A drone's arm clicks into place when open and when folded. Inside the hinge, a sliding piece turns with the arm and is pressed by a spring against a fixed notched ring.
- Datum: the hinge axis, with a 2.5 mm steel pin.
- Arm's bore at this depth: 7.35 mm, with two opposite slots 1.7 mm wide, 9.4 mm across their ends.
- Spring below: 6.2 mm outside, 4.6 mm inside; 30 N at rest, about 37 N as the piece rides over the ring.
- Fixed ring above: 7.2 mm across, with two opposite notches 1.1 mm deep and flanks at 50°.
- Swing: 111.5°. At each end of it the arm's slots stand 34.25° from the middle of a notch. A lobe with a 0.5 mm top would reach the feet of the notch flanks 7° beyond each end of the swing, and the piece must still push on the flanks where it stops.
- Holding torque: at least 80 N·mm, without counting friction.
- No grease; grit is possible.
- 240,000 a year.

This piece slides on plastic under 30 N without grease, so I choose acetal, which runs well dry against the ring. At 240,000 a year it is moulded, with the lobes in one half of the tool.

- The disc is 7.05 mm across and 1.4 mm thick, with 0.15 mm of play a side so that fine grit does not jam it.
- Two keys, 1.5 mm wide and 9 mm across, take the torque into the arm.
- Two lobes lie in line with the keys. They are 1.3 mm high, higher than the notches are deep, with 50° flanks to match the ring.
- They reach from 1.9 to 3.4 mm radius. At the mean, 30 N x tan 50° x 2.65 mm gives 95 N·mm before friction.
- The bore is 2.7 mm, free on the pin, and eased on the spring's side.
- A flat between the keys, 0.55 mm inside the rim, keeps the gate mark off the arm's bore.

The model, in CadQuery:

```python
"""Detent cam. Slides in the eye on two keys; the spring presses its two lobes into the fixed ring."""

from math import radians, tan
import cadquery as cq

PIN_RUN = 2.7
CAM_D, CAM_T, CAM_KEY = 7.05, 1.4, (1.5, 4.5)  # key: width, reach
CAM_FLAT = CAM_D / 2 - 0.55  # from the axis, between the keys: there the gate mark clears the eye's bore
LOBE_H = 1.3
LOBE_TOP = 0.5
LOBE_FLANK = 50
LOBE_SPAN = (1.9, 3.4)
STANDING = (True, True, False)

root = LOBE_TOP / 2 + LOBE_H / tan(radians(LOBE_FLANK))
lobes = (
    cq.Workplane("YZ", origin=(LOBE_SPAN[0], 0, CAM_T))
    .polyline([(-root, 0), (root, 0), (LOBE_TOP / 2, LOBE_H), (-LOBE_TOP / 2, LOBE_H)])
    .close()
    .extrude(LOBE_SPAN[1] - LOBE_SPAN[0])
    .mirror("YZ", union=True)
    .intersect(cq.Workplane("XY").circle(CAM_D / 2).extrude(4 * CAM_T))
)

flat = (
    cq.Workplane("XY")
    .box(2 * CAM_D, CAM_D, CAM_T, centered=(True, False, False))
    .translate((0, CAM_FLAT, 0))
)

cam = (
    cq.Workplane("XY")
    .circle(CAM_D / 2)
    .extrude(CAM_T)
    .union(cq.Workplane("XY").box(2 * CAM_KEY[1], CAM_KEY[0], CAM_T, centered=STANDING))
    .union(lobes)
    .cut(flat)
    .faces("<Z")
    .workplane(origin=(0, 0, 0))
    .hole(PIN_RUN)
    .faces("<Z")
    .edges("%CIRCLE")
    .edges(cq.selectors.RadiusNthSelector(0))
    .chamfer(0.6 / 2)
)

result = cam
```
